A rubber flap hangs across a bottle bin and holds the heap back. Your part grips the flap's upper edge against a bar, evenly enough that it doesn't pull out between the fixings.

The flap is 3 thick and 726 wide. The bar behind it is aluminium, 736 long and 30 high, and fills the width between the bin's walls. It has four M5 threads on its mid-height line, at ±110 and ±330 from the middle, and the flap is pierced to match. Bottles drag the flap's lower end toward your side with up to 100 N in all. Nothing may stick out below the bar. The place is dry and indoors, and worn flaps get changed on site with a hex key. Yearly need: 60.

What matters is stiffness between screws that are 220 apart. A 3 mm steel strip is three times as stiff as the same strip in aluminium, and costs less. I cut it by laser from S235 and paint it.

It is 25 high on a 30 bar, so its lower edge stays 2.5 above the bar's and the flap bends round the strip with the bar still behind it. At 700 long it ends 13 short of the flap's edges. That keeps it clear of the walls when someone fits it by feel, and the outer screws are still only 20 from its ends.

The four holes are 5.5, plain clearance for M5. The 100 N comes to 25 N a screw, and the clamped rubber carries it by friction. No countersinks: cap screw heads are easy to find with a key inside a bin. The cut edges need breaking, because the rubber works against the lower one.

CAD program (OpenSCAD, mm):

```openscad
// Clamp strip, drawn lying flat: x runs along the bar from its middle, y up from its mid-height line, and the face at z = 0 lies on the flap.

$fn = 96;

CLEAR_M5 = 5.5;  // clearance hole for an M5 screw
STRIP_L = 700;
STRIP_W = 25;
STRIP_T = 3;
STRIP_PITCH = 220;
eps = 0.01;

STRIP_HOLES = [for (k = [0:3]) [STRIP_PITCH * (k - 1.5), 0, STRIP_T]];

// Holes go down from their sites, which lie under the screw heads.
module holes(sites, d, depth) {
    for (p = sites)
        translate(p - [0, 0, depth + eps])
            cylinder(d = d, h = depth + 2 * eps);
}

difference() {
    translate([-STRIP_L / 2, -STRIP_W / 2, 0])
        cube([STRIP_L, STRIP_W, STRIP_T]);
    holes(STRIP_HOLES, CLEAR_M5, STRIP_T);
}
```
